This plate carries the outer end of a 60 mm hinge pin for the landing leg of a seabed vehicle, in seawater down to 3,000 m; six are needed a year. Measured from the pin's axis, the frame's ring plate lies 135 mm above, a 160 mm square box beam ends against the inner face from 100 to 260 mm inboard and from 25 mm below to 135 mm above, and a 101.6 mm pipe with a 5 mm wall meets the outer face level with the pin, 140 mm inboard and at 60° to the pin's axis. The pin presses with up to 12 kN, its bore must line up with three others once the frame is welded, and both beam and pipe must be open to the sea.

The plate joins pin, beam, pipe and ring, so I make it one flat piece of 316, 20 mm thick, laser-cut and welded in. The pin's 12 kN on 60 × 20 mm is only 10 MPa. A nose of 65 mm radius leaves 35 mm round the bore.

The top edge meets the ring plate. The back edge runs to 260 mm inboard, so the plate covers the whole end of the beam. The lower edge, 65 mm below the axis, leaves 14 mm under the pipe for its weld.

A 40 mm hole lies astride the top of the pipe, 160 mm inboard and about 51 mm up. It opens the beam to the sea above the pipe and also cuts into the pipe's bore, so one hole serves both.

Welding moves the pin bores, so they are finished in line afterwards. Three 6.6 mm holes hold the plate for that. The pipe's slanted end is an oval 203 mm long on the outer face, and its wall would cover about a third of a hole 75 mm inboard and 40 mm below the axis. So the lower hole lies 55 mm inboard and 50 mm below, which leaves 15 mm to the pipe and 12 mm to the lower edge. The boring fixture must match, and I ask the designer of the inner cheek, which has the same three holes, to put its lower one there too. The cut edges are broken by 0.3 mm for the hands that work near them.

The model, in FreeCAD:

```python
"""Outer cheek."""

import FreeCAD as App
import Part
from FreeCAD import Vector
from math import asin, atan2, cos, degrees, radians, sin

DECK_T = 12
LUG = 20
EDGE_BREAK = 0.3  # on the plate's outline, both faces; the holes stay as cut
CLEAR = {3: 3.2, 4: 4.5, 5: 5.5, 6: 6.6, 8: 9, 10: 11, 12: 13.5, 16: 17.5, 20: 22}
POST = 160
POST_R = 770
POST_IN = POST_R - POST / 2
RING_TOP = 1115
HINGE_R = 950
HINGE_Z = 968
HINGE_PIN = 60
CHEEK_NOSE = 65
FIXTURE_HOLES = [(-55, -50), (-75, 110), (15, 110)]  # hold the cheeks for boring; the lower one clears the pipe's slanted end
TUBE_D = 101.6
TUBE_AT = 810


def polar(radius, angle):
    return Vector(radius * cos(radians(angle)), radius * sin(radians(angle)), 0)


def heading(way):
    return degrees(atan2(way.y, way.x))


def lug_outline(nose, *base):
    """A lug: the corners of its base, anticlockwise, joined by tangents to a nose round the origin."""
    corners = [Vector(x, y, 0) for x, y in base]
    first, last = corners[0], corners[-1]
    touch = [polar(nose, heading(p) + way * (90 - degrees(asin(nose / p.Length)))) for p, way in ((last, 1), (first, -1))]
    sweep_angle = (heading(touch[1]) - heading(touch[0])) % 360
    sides = Part.makePolygon([touch[1], *corners, touch[0]])
    arc = Part.Arc(touch[0], polar(nose, heading(touch[0]) + sweep_angle / 2), touch[1])
    return Part.Face(Part.Wire(sides.Edges + [arc.toShape()]))


def plate(shape, thickness, *holes):
    """A flat piece on z = 0; holes are (diameter, places)."""
    part = shape.extrude(Vector(0, 0, thickness))
    for diameter, places in holes:
        for x, y in places:
            part = part.cut(Part.makeCylinder(diameter / 2, thickness + 2, Vector(x, y, -1)))
    return part


CENTRE = [(0, 0)]


def cheek(back):
    top = RING_TOP - DECK_T - HINGE_Z
    return lug_outline(CHEEK_NOSE, (40, top), (back - HINGE_R, top), (back - HINGE_R, -CHEEK_NOSE))


blank = plate(cheek(POST_IN), LUG, (HINGE_PIN, CENTRE), (CLEAR[6], FIXTURE_HOLES), (40, [(TUBE_AT - HINGE_R - 20, TUBE_D / 2)]))

flats = [face for face in blank.Faces if face.BoundBox.ZLength < 0.001]
result = blank.makeChamfer(EDGE_BREAK, [edge for face in flats for edge in face.OuterWire.Edges])
Part.show(result)
```
